The turning half of a robot's wheel motor needs a body that joins magnets, tyre and one bearing. Distances run outward from the suspension arm's face, in mm.

- Bearing 40 × 52 × 7, at 5 to 12, pressed in by its outer ring from the outer side. It must stop the cup moving outward on the shaft.
- Magnet ring with its own steel back: 120 outside, 22 long, starting at 21. Windings reach in to 17, up to 104 across.
- Solid tyre: bead bore 129 before stretching, 43 wide before squeezing, from 12.5 to 55.5. It slides on from outside.
- An outer cover, 140 across, closes the cup at 55 with six M3 screws on a 126 circle and clamps the bead. It carries the wheel's other bearing, and a spigot on it, 120 across and 2 long, centres it in the cup's bore.
- The arm's face is fixed; keep at least 2 clear of it. The end of the arm's pivot shaft, 16 across, stands 5 out of that face, 64 from the wheel's axis; keep 2 clear of it too.
- 300 N wheel load with shocks; 11 N m peak torque.
- 400 a year, for dry indoor use.

What matters most is that magnets and bearing run true to each other, because they set the motor's air gap. Turning bores both seats in one clamping. The ring brings its own steel back, so the cup need not be magnetic, and aluminium keeps the wheel light.

The magnet bore is 120.04 mm, for a bonded ring, and ends in a shoulder at 21. Its mouth centres the cover. The bearing seat is 51.98 mm, a press fit, with a 2 mm lip on the arm's side. When the cup is pushed outward, that lip carries the bearing against the shaft.

Outside, the rim is 132 mm across and stretches the bead by 1.5 mm on the radius. A 140 mm flange ends at 13, and the rim at 55, so flange and cover squeeze the bead by 0.5 mm each.

The rim's wall is 6 mm thick, which leaves 1.5 mm each side of the six M3 threads. The back wall is 4 mm, and the boss stays 3 mm off the arm. The back wall starts at 8, which is 3 mm off the end of the pivot shaft.

The part in build123d (millimetres):

```python
"""Rotor cup."""

import math
from build123d import *

HUB_D = 140
RIM_D = 132
RIM_Z = 13
RIM_END = 55
RING_D = 120
STACK_Z = 21
BEARING_D, BEARING_W, BEARING_ZS, BEARING_LIP = 52, 7, (5, 44), 48.5  # 6808
HUB_SCREW_R = 63
HUB_SCREWS = 6


def ring_of(radius, count, start=0):
    return [(radius * math.cos(a), radius * math.sin(a)) for a in (math.radians(start + 360 * k / count) for k in range(count))]


def section(profile):
    """Half the section of a turned piece. Each point is (diameter, z), or (diameter, z, chamfer)."""
    with BuildSketch(Plane.XZ) as half:
        Polygon(*[(d / 2, z) for d, z, *_ in profile], align=None)
        for d, z, *edge in profile:
            if edge:
                chamfer(half.vertices().sort_by_distance((d / 2, z, 0))[0], edge[0])
    return half.sketch


def turned(profile):
    with BuildPart() as piece:
        revolve(section(profile), Axis.Z)
    return piece.part


def tapped(size, pitch, deep):
    """A blind tapped hole that goes down from z = 0, with the run-out of its core drill."""
    return turned([(0, 0), (size, 0), (size, -deep), (size - pitch, -deep), (size - pitch, -deep - 3 * pitch), (0, -deep - 3 * pitch - 0.3 * (size - pitch))])


INNER_END = BEARING_ZS[0] + BEARING_W
OUTER_SEAT = BEARING_D - 0.02
BOSS_D, BOSS_Z, CUP_BACK, CUP_FLOOR, RING_STOP_D, CUP_BORE = 62, BEARING_ZS[0] - 2, INNER_END - 4, INNER_END, RING_D - 5, RING_D + 0.04
CUP_PROFILE = [(BEARING_LIP, BOSS_Z), (BOSS_D, BOSS_Z, 1), (BOSS_D, CUP_BACK), (HUB_D, CUP_BACK, 1), (HUB_D, RIM_Z), (RIM_D, RIM_Z), (RIM_D, RIM_END, 0.5),
               (CUP_BORE, RIM_END, 0.5), (CUP_BORE, STACK_Z), (RING_STOP_D, STACK_Z), (RING_STOP_D, CUP_FLOOR), (OUTER_SEAT, CUP_FLOOR, 0.5), (OUTER_SEAT, BEARING_ZS[0]), (BEARING_LIP, BEARING_ZS[0])]
HUB_HOLES = ring_of(HUB_SCREW_R, HUB_SCREWS, 30)

with BuildPart() as cup:
    revolve(section(CUP_PROFILE), Axis.Z)
    with Locations((0, 0, RIM_END)), Locations(*HUB_HOLES):
        add(tapped(3, 0.5, 9), mode=Mode.SUBTRACT)

result = cup.part
```
